Children fix toy gears to an upright board with these, and pull them off again to move them. Five go with each bench: 100,000 a year.

- Board: 9 mm plywood with 14 mm holes, open behind for 15 mm.
- Gear: 12 mm thick, bore 17 mm. It must turn freely and never be pinched, however hard the peg is pushed in.
- A flat toy saw, 6 mm thick, also hangs on one.
- Pull-out by hand at 5 to 20 N, thousands of times, without tools.
- Users are three and older; no sharp edges.

Something that snaps in and out thousands of times has to flex, which rules out wood. At this volume an injection mould pays, and PP stands repeated bending.

The peg has three steps. A 16.5 mm barrel gives the gear 0.5 mm of play. It is 13 mm long and seats on the board, so the head can't squeeze a 12 mm gear. A 13.8 mm shank fills the board's hole. Behind the board a barb stands out 0.4 mm a side beyond the hole, sloped both ways: gently for pushing in, more steeply for pulling out. I estimate 10 N to release it, to be tried on first mouldings.

Crossed slits, 3 mm wide and 19 long, split the tip into four fingers that run on into the barrel for length.

An 11 mm bore cores it out, with 1 degree of draft, and leaves 2.8 mm of wall at the top of the domed 28 mm head. Bore and slits draw with the core; two slides form barrel and barb.

Left plain, the head's rim, the barrel's shoulder and the finger tips would be square and miss the need for no sharp edges, and the slits' long outer edges would be sharper still, at about 80 degrees. So both edges of the rim and the shoulder have a radius of 0.5 mm, which leaves the shoulder a flat 0.75 mm wide round the board's hole to seat on. The tips, whose wall is only 1 mm thick, have 0.3 mm inside and out. The slits have a bevel of 0.3 mm at their mouths and along their outer edges. The slides travel at 45 degrees to the slits, so that they can form the outer bevels, with 5 degrees of draft.

Two kinds of edge stay plain. Where the slits cross the shoulder, eight edges about 1 mm long lie in the corner beside the shank, too tight for a fingertip. Inside the bore, the core alone forms both faces of the slits' edges, so no flash can stand on them.

The part in FreeCAD (millimetres):

```python
"""Peg."""

import FreeCAD as App
import Part
from FreeCAD import Vector
from math import asin, cos, radians, sin, tan

SMALL_EDGE_R = 1
FIT = 0.2
PLAY = 0.5
BOARD_T = 9
BOARD_HOLE = 14
GEAR_T = 12
GEAR_BORE = 17
PEG_HEAD_D, PEG_HEAD_H, PEG_RIM = 28, 4.5, 1.5
PEG_BARREL_L, PEG_TIP_L, PEG_BORE, PEG_CROWN = GEAR_T + 2 * PLAY, 5, 11, 2.8
PEG_BARB, PEG_RAMP, PEG_SLIT, PEG_SLIT_L, DRAFT = 0.4, 1.2, 3, 19, 1
PEG_L = PEG_BARREL_L + BOARD_T + PEG_TIP_L
PEG_EDGE_R, PEG_TIP_R = 0.5, 0.3  # on rim and shoulder; on the finger tips, and as the slits' bevel

ORIGIN, UP = Vector(0, 0, 0), Vector(0, 0, 1)


def rings(shape, z):
    """The full-circle edges at height z, smallest first"""
    found = [e for e in shape.Edges if len(e.Vertexes) == 1 and abs(e.Vertexes[0].Z - z) < 1e-5]
    return sorted(found, key=lambda e: e.Length)


def prism(outline, width):
    """An outline of (x, z) points, extruded to a width centred on the XZ plane"""
    points = [Vector(x, -width / 2, z) for x, z in outline]
    return Part.Face(Part.makePolygon(points + points[:1])).extrude(Vector(0, width, 0))


def peg_body():
    """Domed head, a barrel that carries the gear and seats on the board, and a barb, sloped both ways so that a child can pull it out."""
    head, barrel, shank = PEG_HEAD_D / 2, (GEAR_BORE - PLAY) / 2, (BOARD_HOLE - FIT) / 2
    behind = -PEG_BARREL_L - BOARD_T
    rise = PEG_HEAD_H - PEG_RIM
    dome_r = (head**2 + rise**2) / (2 * rise)
    half = asin(head / dome_r) / 2
    points = [Vector(x, 0, z) for x, z in [
        (0, -PEG_L), (shank - PEG_BARB, -PEG_L),
        (BOARD_HOLE / 2 + PEG_BARB, behind - PEG_RAMP), (shank, behind), (shank, -PEG_BARREL_L),
        (barrel, -PEG_BARREL_L), (barrel, -FIT), (head, 0), (head, PEG_RIM)]]
    top = Vector(0, 0, PEG_HEAD_H)
    dome = Part.Arc(points[-1], Vector(dome_r * sin(half), 0, PEG_HEAD_H - dome_r * (1 - cos(half))), top)
    axis = Part.LineSegment(top, points[0])
    profile = Part.Wire(Part.makePolygon(points).Edges + [dome.toShape(), axis.toShape()])
    body = Part.Face(profile).revolve(ORIGIN, UP, 360)
    body = body.makeFillet(PLAY, rings(body, -FIT))
    shoulder = rings(body, -PEG_BARREL_L)[-1]
    return body.makeFillet(PEG_EDGE_R, rings(body, 0) + rings(body, PEG_RIM) + [shoulder])


def peg_bore():
    """The bore that cores out the peg"""
    length = PEG_L + PEG_HEAD_H - PEG_CROWN
    bottom_r = PEG_BORE / 2
    top_r = bottom_r - tan(radians(DRAFT)) * length
    bore = Part.makeCone(bottom_r, top_r, length, Vector(0, 0, -PEG_L))
    return bore.makeFillet(SMALL_EDGE_R, rings(bore, PEG_HEAD_H - PEG_CROWN))


def slit_bevel():
    """A V cut that breaks the outer edges of a slit's +x end and runs out past its top"""
    barrel, shank, outside = (GEAR_BORE - PLAY) / 2, (BOARD_HOLE - FIT) / 2, GEAR_BORE / 2
    behind, end = -PEG_BARREL_L - BOARD_T, PEG_SLIT_L - PEG_L
    turn = 40  # the slides travel at 45 degrees to the slits, which leaves 5 of draft
    flank = []
    for r, z in [(shank - PEG_BARB, -PEG_L), (BOARD_HOLE / 2 + PEG_BARB, behind - PEG_RAMP), (shank, behind),
                 (shank, -PEG_BARREL_L - FIT), (barrel, -PEG_BARREL_L), (barrel, end)]:
        half = PEG_SLIT / 2 - tan(radians(DRAFT)) * (z + PEG_L)
        reach = (r**2 - half**2) ** 0.5 - PEG_TIP_R
        flank.append((reach * cos(radians(turn)) - half * sin(radians(turn)), z))
    flank += [(outside, end + outside - flank[-1][0]), (outside, -PEG_L)]
    side = prism(flank, 2 * outside)
    return side.rotated(ORIGIN, UP, turn).common(side.rotated(ORIGIN, UP, -turn))


def peg_slits():
    """The crossed slits that leave four springy fingers, bevelled at their mouths and outer edges"""
    bottom, top = PEG_SLIT / 2, PEG_SLIT / 2 - tan(radians(DRAFT)) * PEG_SLIT_L
    bevel = slit_bevel()
    bevels = [bevel.rotated(ORIGIN, UP, angle) for angle in (90, 180, 270)]
    outline = [(-bottom - PEG_TIP_R, 0), (bottom + PEG_TIP_R, 0), (bottom, PEG_TIP_R),
               (top, PEG_SLIT_L), (-top, PEG_SLIT_L), (-bottom, PEG_TIP_R)]
    slit = prism([(x, z - PEG_L) for x, z in outline], GEAR_BORE)
    return slit.multiFuse([slit.rotated(ORIGIN, UP, 90), bevel] + bevels).removeSplitter()


# The tips are rounded inside and out before the slits part them
peg = peg_body().cut(peg_bore())
peg = peg.makeFillet(PEG_TIP_R, rings(peg, -PEG_L))
result = peg.cut(peg_slits())
Part.show(result)
```
